This cheek takes the torque from a servo's output disc to the crossbar of the next arm link. The origin is the joint's axis in the disc's face; v runs along the link and u across it.
- Disc: 48 mm across, pilot 29.95 mm and 2 mm high, eight M3 threads on a 42 mm circle. The servo's case lies 3 mm behind the disc's face.
- Crossbar: 56 × 10 mm in section, from u = −58 to −2 and v = 44 to 54. Its end stands 1 mm outside the disc's face, with M4 threads at v = 49, u = −51, −37, −23 and −9.
- The crossbar must come parallel to the axis, with its broad faces square to v, without a jig.
- Peak torque 66 N m, either way. The fork's other side turns freely and takes none of it.
- Four a year.

All the torque goes through this one plate, so it is 6.35 mm aluminium. A laser cuts the outline, and a mill then cuts the step.

The outline is the straight-sided hull round a 54 mm circle on the axis and the crossbar's end. It has no inner corner where a crack could start, and it covers the end of the bar but for its 2 mm corner radii, although that lies 30 mm to one side.

From v = 44 upwards the inner face is 1 mm lower. The bar's end fits into this step and sits against its ledge, which sets the bar's broad faces square to v; the step's floor sets the bar parallel to the axis. Four M4 screws hold it. If they took the whole 66 N m as a twist, the outer ones would carry 66 000 × 21 / 980 = 1.4 kN; the ledge takes part of that.

On the disc, eight M3 screws share the torque at 66 / (8 × 0.021) = 393 N each, and a 30 mm hole fits the pilot.

The part in build123d (millimetres):

```python
"""Drive cheek."""

from math import acos, atan2, cos, hypot, radians, sin
from build123d import *

OFFSET = 30


class Large:
    """Faces of the 54 mm servo modules, and what is bolted to them."""
    side, corner, disc, circle, pilot, across = 54, 4, 48, 42, 30, 18
    floor, flange, hub, window = 6, 50, 34, 25


BEARING_D = 24
BEARING_W = 5
BEARING_LIP = 21
BEARING_SEAT = BEARING_D + 0.01
CHEEK_T, CHEEK_STEP = 6.35, 1
BRIDGE_AT, BRIDGE_T, BRIDGE_W, BRIDGE_HOLES = 44, 10, 56, (-21, -7, 7, 21)
CLEAR = {3: 3.4, 4: 4.5, 6: 6.6}


def ring(d, count, start=0):
    return [(d / 2 * cos(radians(start + k * 360 / count)), d / 2 * sin(radians(start + k * 360 / count))) for k in range(count)]


def belt(*circles):
    """The convex face round circles (x, y, r), given anticlockwise."""
    runs = []
    for (x0, y0, r0), (x1, y1, r1) in zip(circles, circles[1:] + circles[:1]):
        a = atan2(y1 - y0, x1 - x0) - acos((r0 - r1) / hypot(x1 - x0, y1 - y0))
        runs.append((Vector(x0 + r0 * cos(a), y0 + r0 * sin(a)), Vector(x1 + r1 * cos(a), y1 + r1 * sin(a))))
    with BuildSketch() as sketch:
        with BuildLine():
            for (start, end), (following, _) in zip(runs, runs[1:] + runs[:1]):
                Line(start, end)
                TangentArc(end, following, tangent=end - start)
        make_face()
    return sketch.sketch


def disc_holes(m, count=8, start=0):
    return [Pos(*p) for p in ring(m.circle, count, start)]


class Fork:
    """The angled fork of shoulder and elbow."""
    module, offset, start, thick, width, holes, screw = Large, -OFFSET, BRIDGE_AT, BRIDGE_T, BRIDGE_W, BRIDGE_HOLES, 4


def cheek_outline(f):
    r, top = 2, f.start + f.thick
    left, right = f.offset - f.width / 2 + r, f.offset + f.width / 2 - r
    return belt((0, 0, f.module.side / 2), (right, top - r, r), (left, top - r, r), *([(left, f.start - r, r)] if f.offset else []))


def cheek_holes(f):
    return [(f.offset + y, f.start + f.thick / 2) for y in f.holes]


f = Fork
idler = False

with BuildPart() as cheek:
    extrude(cheek_outline(f), CHEEK_T)
    with Locations((f.offset, f.start, CHEEK_T if idler else 0)):
        Box(3 * f.width, 2 * f.thick, 2 * CHEEK_STEP, align=(Align.CENTER, Align.MIN, Align.CENTER), mode=Mode.SUBTRACT)
    with Locations(*cheek_holes(f)):
        Hole(CLEAR[f.screw] / 2)
    if idler:
        with Locations((0, 0, CHEEK_T)):
            CounterBoreHole(BEARING_LIP / 2, BEARING_SEAT / 2, BEARING_W)
    else:
        Hole(f.module.pilot / 2)
        with Locations(*disc_holes(f.module)):
            Hole(CLEAR[3] / 2)

result = cheek.part
```
